The long leg of a right-angle vacuum elbow runs from the corner, where the two legs' axes cross, to a flange whose 150.5 mm socket has its shoulder 336.5 mm away. At the corner it is welded to a shorter leg, 150 mm outside and cut from the same stock, and a valve hangs 400 N on the flange's face, 346 mm out. Air presses from outside at 1 bar, and the leg must hold 4; it is baked at 250 °C, needs a clear bore of at least 140 mm, and 50 are made a year in a shop that can't bend tube.

With no tube bending, the corner is a mitre: the leg is sawn square at the flange and at 45° at the corner. Measured on the axis it is 336.5 mm long, on the inner side 261.5 and on the outer 411.5. One slanted cut through the stock also makes the short leg's end, so the two ovals match.

The tube is 304L vacuum tube, 150 mm outside to enter the socket, with a 2 mm wall. That leaves a 146 mm bore. A long plain tube of this size collapses at about 10 bar; with a 1 mm wall it would be 1.3.

The valve bends the leg with 400 N × 346 mm = 138 N·m at the corner. Over a section modulus of 34,000 mm³ that is 4 MPa in the plain tube, so collapse sets the wall. The mitre itself is stressed more and needs a stiffener on its inner side.

The part in CadQuery (millimetres):

```python
"""Long tube. z = 0 is the square end, at the socket's shoulder; the corner lies at z = length, with its inner side toward +x."""

import cadquery as cq

TUBE_D = 150
TUBE_R = TUBE_D / 2
WALL = 2  # bought as vacuum tube, within 0.2 on the diameter
SEAT_DEPTH = 9.5  # where the tube ends and is welded from the bore
LONG_LEG = 346
MITRE = 45
length = LONG_LEG - SEAT_DEPTH

pipe = (
    cq.Workplane("XY")
    .circle(TUBE_R)
    .circle(TUBE_R - WALL)
    .extrude(length + TUBE_D)
)

# everything above the mitre plane
offcut = (
    cq.Workplane("XY", origin=(0, 0, length))
    .transformed(rotate=(0, MITRE, 0))
    .rect(3 * TUBE_D, 3 * TUBE_D)
    .extrude(2 * TUBE_D)
)

result = pipe.cut(offcut)
```
